A small camera drone needs a cover that carries the line of its raised spine down to the tail and closes an opening in the rear deck; 100,000 are needed a year. Take as datum the centre line at the spine's rear end, at deck level. There the spine has a flat top 27 mm wide and 8.8 mm high, with flanks falling at 25 degrees; its end leans forward by 1 degree and runs straight to 13.5 mm each side, then slants forward to 20.7 mm out and 8.3 mm ahead. The deck is 1.2 mm thick and ends in a shallow curve, 18.9 mm behind the datum on the centre line and 17.9 mm at 15 mm each side, with a 0.6 mm chamfer on its top edge. Its opening spans 11 mm each side, from 8 to 15 mm behind, and it has two 1.9 mm holes, 7 mm each side and 4.7 mm behind, reached from below. The only loads are handling and knocks.

The cover is seen from above and carries nothing, so it is a thin ABS shell, injection moulded and parted where it lies on the deck. Its roof continues the spine's flat and its 25 degree flanks, and falls about 5 mm over the cover's length of 18 mm. The front follows the spine's slanted end at a gap of about 0.2 mm at the deck. Both faces have 1 degree of draft and lean apart, so the gap opens to about 0.5 mm at the roof; it is even from side to side there, so the seam still reads as one line. The sides and back lean in by 15 degrees, which also frees them from the mould; only on their front 8 mm do the sides stand at 1 degree, to nearly their full height next to the spine and less and less towards the back.

The cover's foot ends 18.2 mm behind the datum, so that it stands on the deck's flat, which the chamfer ends at 18.3 mm. With the back wall 1.4 mm further back, the foot would jut past the deck's end by 0.7 mm in the middle and about 0.5 mm towards the corners, a lip that a knock can catch, and would overhang the flat by 1.3 mm. Inside, the wall clears the opening by 0.8 mm in the middle and about 0.3 mm at the opening's corners.

Two 3.6 mm bosses stand over the deck's holes and take 1.7 mm tapping screws from below, so no head shows. Their pilots are 6.2 mm deep and stop short of the roof. The roof is about 1.05 mm thick. A groove 14 mm long and 0.45 mm deep crosses it 8.5 mm behind the datum; the roof is thickened underneath by the same depth, as it would otherwise be only 0.6 mm there.

The model, in CadQuery:

```python
"""Tail cover. The brief's datum lies at (0, -56.9, 33.3) here; +y points forward and +z up."""

import math
from functools import cache
import cadquery as cq

DRAFT = 1.0
RIB_DRAFT = 0.6
PILOT = 1.35
BOSS = 4.0
DECK_Z = 33.3
ROOF = [(-80, 12.5, 35.1, 0.8), (-57, 13.6, 42.1, 0.8), (-35, 14.9, 46.4, 0.8), (-12, 15.9, 48.5, 0.8),
        (10, 16.6, 49.2, 0.8), (33, 17.0, 49.2, 1.2), (56, 16.3, 48.6, 3.5), (81, 15.0, 44.5, 4.0)]
OVER_ROOF = 54.0
CROWN = 0.5
FLANK_ANGLE = 25.0
ROOF_WALL = 1.05
TAIL = [(0, -57.05), (13.6, -56.85, 1), (20.8, -48.8), (22.4, -48.1), (21.6, -62), (21.6, -80), (0, -80)]
TAIL_BEVEL = [(0, -40), (26, -40), (22.4, -56, 4), (15.7, -64, 7), (15.1, -73.9, 1.2), (0, -75.5, 70)]  # its back stands on the deck's flat
TAIL_ROOM = [(0, -58.2), (14.1, -58), (20.5, -50.8, 0.5), (19.3, -55.9, 1), (13.3, -63.3, 4), (13, -72.1, 1), (0, -72.8)]
TAIL_DRAFT = 15.0
LABEL_Y, LABEL_W, MARK_DEPTH = -65.4, 14.0, 0.45
COVER_SCREW = (7.0, -61.6)


def across_x(half):
    """A whole plan from its right half."""
    whole = [*half, *[(-c[0], *c[1:]) for c in half[::-1] if c[0]]]
    return [c for k, c in enumerate(whole) if c[0] or len(c) > 2 or c[1] != whole[k - 1][1]]


def prism(corners, z0, z1, angle=DRAFT, level=None):
    """A solid through corners (x, y, radius if rounded) that narrows from z0 to z1 by the draft angle, and has the plan's size at level."""
    if sum(a[0] * b[1] - a[1] * b[0] for a, b in zip(corners, corners[1:] + corners[:1])) < 0:
        corners = corners[::-1]
    level = z0 if level is None else level
    low, high = [(z - level) * math.tan(math.radians(angle)) for z in (z0, z1)]
    up = cq.Vector(0, 0, 1)
    points = [cq.Vector(c[0], c[1], 0) for c in corners]
    ends, edges, faces = {z0: [], z1: []}, {z0: [], z1: []}, []
    for k, corner in enumerate(corners):
        before = (points[k] - points[k - 1]).normalized()
        after = (points[(k + 1) % len(points)] - points[k]).normalized()
        sides = (up.cross(before), up.cross(after))
        inward = (sides[0] + sides[1]) * (1 / (1 + before.dot(after)))
        # positive at outer corners, negative at inner ones
        radius = math.copysign(corner[2], before.cross(after).z) if len(corner) > 2 else 0
        rounded = radius * (radius - high) > 0
        centre = points[k] + inward * radius
        for z, inset in ((z0, low), (z1, high)):
            if rounded:
                first, last = [centre - side * (radius - inset) + up * z for side in sides]
                middle = centre - inward.normalized() * (radius - inset) + up * z
                edges[z].append(cq.Edge.makeThreePointArc(first, middle, last))
            else:
                first = last = points[k] + inward * inset + up * z
            ends[z].append((first, last))
        if rounded:
            start = sides[0] * -1 if radius > 0 else sides[1]
            cone = cq.Solid.makeCone(abs(radius - low), abs(radius - high), z1 - z0, centre + up * z0, up,
                                     math.degrees(before.getAngle(after)))
            cone = cone.rotate(centre, centre + up, math.degrees(math.atan2(start.y, start.x)))
            faces += [f for f in cone.Faces() if f.geomType() == "CONE"]
    for k in range(len(corners)):
        a, b = ends[z0][k - 1][1], ends[z0][k][0]
        c, d = ends[z1][k][0], ends[z1][k - 1][1]
        edges[z0].append(cq.Edge.makeLine(a, b))
        edges[z1].append(cq.Edge.makeLine(d, c))
        faces.append(cq.Face.makeFromWires(cq.Wire.makePolygon([a, b, c, d], close=True)))
    faces += [cq.Face.makeFromWires(cq.Wire.assembleEdges(edges[z])) for z in (z0, z1)]
    return cq.Workplane(obj=cq.Solid.makeSolid(cq.Shell.makeShell(faces)))


def pair(x, y):
    return [(x, y), (-x, y)]


def pins(points, d, z0, z1, angle=0.0, level=None):
    """Round pins from z0 up to z1, with diameter d at level."""
    level = z0 if level is None else level
    r0, r1 = [d / 2 - (z - level) * math.tan(math.radians(angle)) for z in (z0, z1)]
    cones = [cq.Solid.makeCone(r0, r1, z1 - z0, cq.Vector(x, y, z0), cq.Vector(0, 0, 1)) for x, y in points]
    return cq.Workplane(obj=cq.Compound.makeCompound(cones))


def pilots(points, mouth, depth):
    """Drafted holes for 1.7 tapping screws, going up from their mouths."""
    return pins(points, PILOT, mouth, mouth + depth, RIB_DRAFT, level=mouth + 2)


@cache
def roof(lift=0.0):
    """All that lies under the roof: a crowned flat between two sloping flanks."""
    if lift:
        return roof().translate((0, 0, lift))
    slope, reach = math.tan(math.radians(FLANK_ANGLE)), 36
    sections = []
    for y, half, z, blend in ROOF:
        flat, flank = (half - blend, z + 2 * CROWN * blend / half), (half + blend, z - slope * blend)
        eave = (reach, z - slope * (reach - half))
        section = (
            cq.Workplane("XZ", origin=(0, y, 0))
            .moveTo(-flat[0], flat[1])
            .bezier([(0, z + 2 * CROWN), flat], includeCurrent=True)
            .bezier([(half, z), flank], includeCurrent=True)
            .lineTo(*eave)
            .lineTo(reach, 16)
            .lineTo(-reach, 16)
            .lineTo(-reach, eave[1])
            .lineTo(-flank[0], flank[1])
            .bezier([(-half, z), (-flat[0], flat[1])], includeCurrent=True)
            .wire()
            .val()
        )
        # clean joins the crown and its two blends into one smooth curve
        sections.append(cq.Workplane(obj=cq.Face.makeFromWires(section)).clean().wires().val())
    return cq.Workplane(obj=cq.Solid.makeLoft(sections))


def label(width, height):
    """An upright block around the label's centre, from inside the cover to over the roof."""
    return cq.Workplane("XY", origin=(0, LABEL_Y, DECK_Z + 1)).rect(width, height).extrude(OVER_ROOF - DECK_Z - 1)


def engrave(body, mark, backing):
    """A groove in the roof, which is thickened under it."""
    body = body.union(backing.intersect(roof(-ROOF_WALL / 2)).cut(roof(-ROOF_WALL - MARK_DEPTH)))
    return body.cut(mark.cut(roof(-MARK_DEPTH)))


def make_tail_cover():
    # the bevel's rear corners run out to sharp edges just over the roof
    bevel, runout = across_x(TAIL_BEVEL), DECK_Z + 4.3
    trim = prism(bevel, DECK_Z, runout, TAIL_DRAFT).union(
        prism(bevel, runout, DECK_Z + 11.7, TAIL_DRAFT, level=DECK_Z)
    )
    room = prism(across_x(TAIL_ROOM), DECK_Z - 1, OVER_ROOF).intersect(roof(-ROOF_WALL))
    bosses = pins(pair(*COVER_SCREW), BOSS - 0.4, DECK_Z, OVER_ROOF, -RIB_DRAFT).intersect(roof(-ROOF_WALL / 2))
    cover = (
        prism(across_x(TAIL), DECK_Z, OVER_ROOF)
        .intersect(roof())
        .intersect(trim)
        .cut(room)
        .union(bosses)
        .cut(pilots(pair(*COVER_SCREW), DECK_Z, 6.2))
    )
    return engrave(cover, label(LABEL_W, 0.6), label(LABEL_W + 2, 2.4))


result = make_tail_cover()
```
